This part carries the rod-turning unit of a sounding machine and lifts off with it. Origin: the mast's centre; x across, y forward.

It lies on two beams, x = ±110 to ±135, ending at y = 394. The mast fills y up to 50. Upright 10 mm pins stand on the beams at (±122.5, 105); M8 hand knobs clamp at (±147, 278).

It holds:
- the chuck housing at (0, 264): 80 mm spigot, four M6 on 92 mm;
- the motor pedestal at (34.4, 122): 60 mm spigot, four M8 on 90 mm, moving 3 mm from and 1 mm toward the chuck to set a chain;
- an M8 x 1 sensor at (61, 264);
- a shield below, M4 at (±95, 115) and (±95, 315);
- a junction box, M4 at (±68, 354);
- welded weight horns and handles.

Rod pull is 1.5 kN, torque 210 N m. Mud, rain; 100 a year.

Everything bolts to one level, so one flat plate replaces a welded bracket. Between the beams the rod's pull bends it: 1.5 kN x 220 mm / 4 = 83 N m. Counting only a 100 mm strip, 12 mm of S235 sees 34 MPa. I keep 12 mm for stiffness under the chain drive and for thread length.

The plate runs from y = 58, clear of the mast, to the beams' end. It is 320 mm wide where knobs and handles need it and 270 mm in front.

For the pins I cut keyholes: a 20 mm hole drops over each pin, and 20 mm of rearward slide brings it into an 11 mm slot. Pins and knobs, 173 mm apart, take the torque as 210 / 0.173 = 1.2 kN.

The pedestal's five holes are slots along the line to the chuck, so the chain is set without shims. The profile is laser-cut. The chuck's seat is then bored, small holes are drilled and tapped, and edges chamfered.

The part in build123d (millimetres):

```python
"""Chuck plate."""

import math
from build123d import *

SIDES = (-1, 1)
CORNERS = [(a, b) for a in SIDES for b in SIDES]


def circle_of(d, count, first=0, centre=(0, 0)):
    """Places on a pitch circle."""
    turns = [math.radians(first + k * 360 / count) for k in range(count)]
    return [(centre[0] + d / 2 * math.cos(t), centre[1] + d / 2 * math.sin(t)) for t in turns]


CLEAR = {3: 3.4, 4: 4.5, 5: 5.5, 6: 6.6, 8: 9, 10: 11, 12: 13.5}  # ISO 273
BEAM_W = 25
BEAM_FRONT = 388
END_T = 6
CHEEK_X = 110
BEAM_X = CHEEK_X + BEAM_W
KNOB_X = 147
KNOB_YS = (-34, 278)
LOCATING_PINS, KEYHOLE_L = [(s * (CHEEK_X + BEAM_W / 2), 105) for s in SIDES], 20
ROD_Y = 264
CHUCK_PLATE_T = 12
DRIVE_SPAN = 146.1
GEARMOTOR_Y = 122
GEARMOTOR = (math.sqrt(DRIVE_SPAN**2 - (ROD_Y - GEARMOTOR_Y) ** 2), GEARMOTOR_Y)
DRIVE_WAY = math.degrees(math.atan2(ROD_Y - GEARMOTOR_Y, -GEARMOTOR[0]))
HOUSING_BOLTS = circle_of(92, 4, 45)
PEDESTAL_BOLTS = circle_of(90, 4, 45)
CHAIN_TAKE_UP = (-3, 1)  # the pedestal slides this far from and toward the rod, to set the chain's slack
SHIELD_SCREWS, COUNTER_X = [(a * 95, 215 + b * 100) for a, b in CORNERS], 61
JUNCTION_Y, JUNCTION_SCREWS = 354, [(-68, 0), (68, 0)]


def outline(*corners):
    """A polygon; a third number rounds that corner."""
    points, runs = [Vector(c[0], c[1]) for c in corners], []
    for k, corner in enumerate(corners):
        p = points[k]
        if len(corner) == 2 or not corner[2]:
            runs.append((p,))
            continue
        a, b = (points[k - 1] - p).normalized(), (points[(k + 1) % len(points)] - p).normalized()
        half = math.acos(a.dot(b)) / 2
        reach, crown = corner[2] / math.tan(half), corner[2] / math.sin(half) - corner[2]
        runs.append((p + a * reach, p + (a + b).normalized() * crown, p + b * reach))
    with BuildSketch(mode=Mode.PRIVATE) as sketch:
        with BuildLine():
            for before, run in zip(runs[-1:] + runs, runs):
                if (run[0] - before[-1]).length > 1e-6:
                    Line(before[-1], run[0])
                if len(run) == 3:
                    ThreePointArc(*run)
        make_face()
    return sketch.sketch


def rect(u0, u1, v0, v1, r=0):
    return outline((u0, v0, r), (u1, v0, r), (u1, v1, r), (u0, v1, r))


def discs(d, places=((0, 0),), centre=(0, 0)):
    with BuildSketch(mode=Mode.PRIVATE) as sketch:
        with Locations(*[(centre[0] + u, centre[1] + v) for u, v in places]):
            Circle(d / 2)
    return sketch.sketch


def plane(along, where):
    """Sketches are drawn in (y, z) across x, in (x, z) across y, and in (x, y) across z."""
    return {"x": Plane.YZ.offset(where), "y": Plane.XZ.offset(-where), "z": Plane.XY.offset(where)}[along]


def pad(sketch, start, end, along="z", mode=Mode.ADD):
    extrude(plane(along, min(start, end)) * sketch, abs(end - start), dir=tuple(int(along == a) for a in "xyz"), mode=mode)


def cut(sketch, start, end, along="z"):
    pad(sketch, start, end, along, Mode.SUBTRACT)


with BuildPart() as piece:
    half = [(160, 58, 20), (160, 300, 10), (BEAM_X, 310, 10), (BEAM_X, BEAM_FRONT + END_T, 4)]
    pad(outline(*half, *[(-x, y, r) for x, y, r in half[::-1]]), 0, CHUCK_PLATE_T)
    cut(discs(80, [(0, ROD_Y)]) + discs(CLEAR[6], HOUSING_BOLTS, (0, ROD_Y)) + discs(8, [(COUNTER_X, ROD_Y)]), 0, CHUCK_PLATE_T)
    for d, (x, y) in [(60.3, (0, 0)), *[(CLEAR[8], bolt) for bolt in PEDESTAL_BOLTS]]:
        slot = rect(CHAIN_TAKE_UP[0] - d / 2, CHAIN_TAKE_UP[1] + d / 2, -d / 2, d / 2, d / 2)
        cut(Pos(GEARMOTOR[0] + x, GEARMOTOR[1] + y) * Rot(0, 0, DRIVE_WAY) * slot, 0, CHUCK_PLATE_T)
    cut(discs(CLEAR[8], [(s * KNOB_X, KNOB_YS[1]) for s in SIDES]), 0, CHUCK_PLATE_T)
    for x, y in LOCATING_PINS:
        cut(Pos(x, y) * (rect(-5.5, 5.5, -KEYHOLE_L, 5.5, 5.5) + discs(20, [(0, -KEYHOLE_L)])), 0, CHUCK_PLATE_T)  # keyholes
    cut(discs(4, SHIELD_SCREWS) + discs(4, JUNCTION_SCREWS, (0, JUNCTION_Y)), 0, CHUCK_PLATE_T)

result = piece.part
```
